A robot's upright ram is raised by a ball screw that turns in the ram. The nut stands still, and this part ties it to the saddle plate. The datum is the screw's axis.

- Nut: body 36 in diameter, 41 long below its flange. The flange is 58 across, with two flats 44 apart, and has four 6.6 holes on a 47 circle, at 45 degrees to the flats.
- Saddle plate: steel, 19.5 thick, its face 29 from the axis. It can be reached from behind.
- Ram: its wall passes 29 from the axis on the opposite side.
- Guide rails' seats begin 42 to the left and right.
- Force: 4,200 N up or down at peak.
- It moves with the saddle, so low mass helps.

24 a year.

Between saddle and ram there are 58 mm, and the nut's body takes 36 of them. A solid block fits best. I mill it from 6061 bar: 54 from foot to front, 58 wide like the nut's flange, and 50 high, so the body sits in it over its whole length. The front keeps 4 mm from the moving ram.

The nut drops in from above, past a small chamfer, on to four M6 threads 16 deep.

Four more M6 threads in the foot take screws through the saddle plate. They stand ±20 sideways, clear of the bore, at mid-height and 17 below it. That keeps them 6 under the nut's threads.

The 4,200 N acts 29 from the foot, a moment of 122 N m. Prying about the lower edge, it puts about 2.2 kN on each upper screw, well within an M6.

CAD program (FreeCAD, mm):

```python
"""Nut block. Holds the lift's ball nut on the saddle; the origin is on the screw"""

import FreeCAD as App
import Part
from FreeCAD import Vector
from math import cos, radians, sin

G25_TOP = 40  # size 25
G20_TOP = 30  # size 20
LEAD_IN = 0.5
STRIP_T = 18
BOOM = 250
Y_RAIL_X = BOOM / 2 + STRIP_T
SADDLE_T = 19.5
SADDLE_X = Y_RAIL_X + G25_TOP
SADDLE_FACE = SADDLE_X + SADDLE_T
RAM = (100, 140)
Z_STRIP = (20, 28)
Z_RAIL_X = SADDLE_FACE + G20_TOP
RAM_X = Z_RAIL_X + Z_STRIP[1] + RAM[0] / 2
SCREW_X = -79
NUT_BLOCK = (54, 58, 50)
NUT_D = 36
NUT_CIRCLE = 47
NUT_BLOCK_SCREWS = [(y, z) for y in (-20, 20) for z in (-17, 0)]
IN = Vector(1, 0, 0)
DOWN = Vector(0, 0, -1)


def ring_of(d, count=4, start=45):
    angles = [radians(start + k * 360 / count) for k in range(count)]
    return [(d / 2 * cos(a), d / 2 * sin(a)) for a in angles]


def drill(part, points, d, depth, direction):
    """Holes into the part, from the points along the direction."""
    return part.cut([Part.makeCylinder(d / 2, depth, p, direction) for p in points])


NUT_BLOCK_FOOT = SADDLE_FACE - RAM_X - SCREW_X

w, d, h = NUT_BLOCK
block = Part.makeBox(w, d, h, Vector(NUT_BLOCK_FOOT, -d / 2, -h / 2))
block = drill(block, [Vector(0, 0, h / 2)], NUT_D, h, DOWN)
block = block.cut(Part.makeCone(NUT_D / 2, NUT_D / 2 + LEAD_IN, LEAD_IN, Vector(0, 0, h / 2 - LEAD_IN)))
block = drill(block, [Vector(x, y, h / 2) for x, y in ring_of(NUT_CIRCLE)], 6, 16, DOWN)
block = drill(block, [Vector(NUT_BLOCK_FOOT, y, z) for y, z in NUT_BLOCK_SCREWS], 6, 15, IN)

result = block
Part.show(result)
```
